Two driven wheels move a toy robot of up to 1.2 kg over hard floors and short carpet, and each needs a tyre that grips. The rim is 27 mm in diameter and 7 mm wide, with a flange of 29 mm at one side and a chamfer at the other. The axle is 16 mm above the floor. The wheel turns in a slot in the foot's sole, 10 mm wide and 23.2 mm long, whose upper edge is 11.7 mm below the axle, so nothing beyond 16.5 mm radius will pass. Each wheel carries about 6 N and drives with 0.045 N m, at some 118 rpm. The tyre must stay on when a child pulls at it. That makes 120,000 tyres a year.

A soft ring in TPE gives the grip and can be injection moulded, with no curing.

It is moulded 32 mm outside and 7 mm wide, to fill the rim from the flange to the open edge. The bore is 0.3 mm smaller in radius than the rim, so it goes on with a stretch of 0.3 / 13.2 = 2.3%. The flange stops it on one side; on the other the stretch alone would hold it only by friction. With a mean stretch of 1.9% and a TPE of some 3 MPa, the ring's tension is 0.019 x 3 x 2.8 x 7 = 1.1 N, which presses it on the rim with 2π x 1.1 = 7 N in all. At a friction of 0.5 it would slide off at about 3.5 N, far below a child's pull, for which EN 71-1 takes up to 90 N. So the tyre is also glued to the acetal rim all round, with cyanoacrylate over a primer for acetal and TPE. Spread over the rim's 2π x 13.5 x 7 = 590 mm², 90 N along the axle is only 0.15 MPa, but a pull at one spot peels the tyre, which is harder on the glue. Whether the glue holds under that pull, and under a hard start, is to be tested.

The stretch also swells the outside, to about 16.25 mm radius. That still passes the slot, but there is no room for a thicker tread than the 2.8 mm moulded here.

Both outer edges are rounded by 0.6 mm, so that the tyre doesn't catch when the robot turns on the spot. Bore and tread taper by 0.08 mm over the width, to match the rim and to leave the mould.

The part in CadQuery (millimetres):

```python
"""Tyre. Z runs along the axle from the middle of the 8 mm wheel, whose 1 mm flange lies on the tyre's -Z side."""

import cadquery as cq

WHEEL_D = 32
RIM_D = 27
WHEEL_W = 8
TYRE_GRIP = 0.3  # the tyre is stretched over its rim, and glued to it


def make_tyre():
    w, r = WHEEL_W / 2, RIM_D / 2
    return (
        cq.Workplane("XZ")
        .polyline([(r - TYRE_GRIP, -w + 1), (WHEEL_D / 2, -w + 1), (WHEEL_D / 2 - 0.08, w), (r - TYRE_GRIP - 0.08, w)])
        .close()
        .revolve(360, (0, 0), (0, 1))
        .edges("%CIRCLE")
        .filter(lambda e: e.radius() > r)
        .fillet(0.6)
    )


result = make_tyre()
```
